Shielding gas must reach the weld pool as an even stream round the wire, and the nozzle that guides it sits at the hottest end of a robot's torch. It screws on an insulator with an M22 × 1 thread. From the insulator's 25 mm shoulder, that thread lies at 2.5 to 15 mm, and argon comes out sideways at 17 mm from a 12 mm stem. The live contact tip ahead is 8 mm thick, narrows to 5 mm and ends at 57 mm; the wire reaches to 72 mm. The nozzle must never touch the tip, it works in corner joints, and spatter has to be cleaned out of it often. New robots take 1,500 a year, and it is replaced as it wears.

Close to the arc the nozzle must spread heat quickly and shed spatter, so it is copper, turned from bar and tumbled smooth.

It seats on the shoulder with the same 25 mm outside diameter. Behind the thread the bore is relieved to 22.6 mm. Ahead of the thread it is 21 mm, which leaves 4.5 mm round the stem for the side jets to spread and calm down. From 39 mm on, the bore narrows evenly to 16 mm at the mouth, which gathers the gas round the wire. Ahead of the thread no step faces the stream or stops a cleaning reamer.

The nozzle ends at 59 mm, 2 mm past the tip, so it shields the tip and still leaves 13 mm of wire in view. The gap to the tip is least at 50 mm, where the tip is still 8 mm thick and the bore 18.25 mm: (18.25 − 8) / 2 = 5.1 mm. Outside it tapers to 19 mm to enter corners, with a 1.5 mm wall left at the rim.

The model, in CadQuery:

```python
"""Gas nozzle. Its seat on the insulator's shoulder is at z = -7, its mouth at z = 52."""

import cadquery as cq

LEAD = 0.3  # lead-in chamfer

# Points (diameter, z) of the closed section
GAS_NOZZLE = [
    (25 - 2 * LEAD, -7),
    (25, -7 + LEAD),
    (25, 30),
    (19, 52),
    (16, 52),
    (21, 32),
    (21, 10),
    (22, 10),  # M22 x 1
    (22, -3),
    (22.6, -3),
    (22.6, -7 + LEAD),
    (22.6 + 2 * LEAD, -7),
]

result = (
    cq.Workplane("XZ")
    .polyline([(d / 2, z) for d, z in GAS_NOZZLE])
    .close()
    .revolve(360, (0, 0), (0, 1))
)
```
